We need a bracket for the idle end of a drone camera's roll axis, 200 a year. It hangs from a plate and holds one ball bearing; a servo drives the axis at the other end.

Datum: the roll axis, and the outer face of the swinging plate that the bearing carries.

- **Hanger plate:** 2 mm thick, underside 38.3 mm above the axis, with two 3.2 mm holes 7 mm to either side of the axis and 11 mm from the datum face.
- **Bearing:** 3 x 10 x 4 mm.
- **Spacer on the swinging plate:** an 8 mm foot, ending 6.5 mm from the datum face, then a 5 mm nose, 1.5 mm long, that touches the inner ring.
- **Screw through bearing, spacer and swinging plate:** M3, put in from the side away from the plate. Its 5.7 mm button head holds the inner ring against the nose.
- **Camera:** swings past 20 mm below the axis.

The bearing carries 12 N across the axis and up to 10 N along it, toward the swinging plate or away from it. The bracket must not let it walk out. Keep it light.

The pull along the axis decides which way the bearing goes in. Its seat opens away from the swinging plate, so a load toward that plate draws the bearing onto a shoulder and doesn't rely on the light press fit. The shoulder is 1 mm thick with a 7 mm hole: the spacer's nose passes through, while its 8 mm foot stands 0.5 mm clear and stops the bearing the other way.

The post is milled from 6061-T6, 21 x 8 mm in section, and ends 11 mm below the axis, clear of the camera. Two M3 threads in its top, 9.5 mm deep, take the screws from the plate.

A 12 mm window lightens it. Beside the window 9 x 8 mm of metal is left, where 10 N at 16 mm gives 160 / 96 = 1.7 MPa. The window stays 4 mm below the screws' core holes.

CAD program (CadQuery, mm):

```python
"""Pivot post. Hangs from the hanger plate and holds the roll bearing.

The origin is on the roll axis, in the face where the bearing's seat opens, 15 mm from the swinging plate's outer face.
Y points up to the hanger plate, and z away from the swinging plate.
"""

from math import cos, radians, sin
import cadquery as cq

PLATE_T = 2
M3_CORE, TAP_DEPTH, CORE_DEPTH = 2.5, 9.5, 12
BEARING_PRESS = 0.01
ROD_D = 7
LEG_CENTRE, LEG_R = (-108.5, 26), 318.5  # the drone's landing leg, an arc; the hanger plate's height is worked out from it
LEG_HOLE_ANGLES = (61.2, 57.7, 27.9, 4.7)  # holes along the leg; a rod at the first carries a deck above the hanger plate
BLOCK_S = 8
HANGER_GAP = 6.3  # between that deck and the hanger plate
ROLL_Z = 262
ROLL_GAP = 21
PIVOT_BEARING = (3, 5.2, 10, 4)  # 623
PIVOT_BORE = 7
PIVOT_SHOULDER = 1  # the bearing goes in from the side away from the swinging plate, so that a pull toward the plate draws it onto this shoulder
PIVOT_POST_FOOT = 11
PIVOT_POST_PITCH = 14
POST_WINDOW_Y, POST_WINDOW_D = 16, 12  # lightens the pivot post


def polar(r, angle):
    return r * cos(radians(angle)), r * sin(radians(angle))


def leg_point(angle, offset=0):
    y, z = polar(LEG_R + offset, angle)
    return LEG_CENTRE[0] + y, LEG_CENTRE[1] + z


LEG_HOLES = [leg_point(a) for a in LEG_HOLE_ANGLES]
DECK_Z = LEG_HOLES[0][1] + ROD_D / 2
HANGER_Z = DECK_Z - HANGER_GAP - PLATE_T
PIVOT_SEAT_DEPTH = BLOCK_S - PIVOT_SHOULDER

PIVOT_POST_TOP = HANGER_Z - ROLL_Z

result = (
    cq.Workplane("XY", origin=(0, -PIVOT_POST_FOOT, -BLOCK_S))
    .box(ROLL_GAP, PIVOT_POST_TOP + PIVOT_POST_FOOT, BLOCK_S, centered=(True, False, False))
    .copyWorkplane(cq.Workplane("XY"))
    .pushPoints([(0, 0)])
    .cboreHole(PIVOT_BORE, PIVOT_BEARING[2] - BEARING_PRESS, PIVOT_SEAT_DEPTH)
    .pushPoints([(0, POST_WINDOW_Y)])
    .hole(POST_WINDOW_D)
    .copyWorkplane(cq.Workplane("ZX", origin=(0, PIVOT_POST_TOP, -BLOCK_S / 2)))
    .rarray(1, PIVOT_POST_PITCH, 1, 2)
    .cboreHole(M3_CORE, 3, TAP_DEPTH, depth=CORE_DEPTH)
)
```
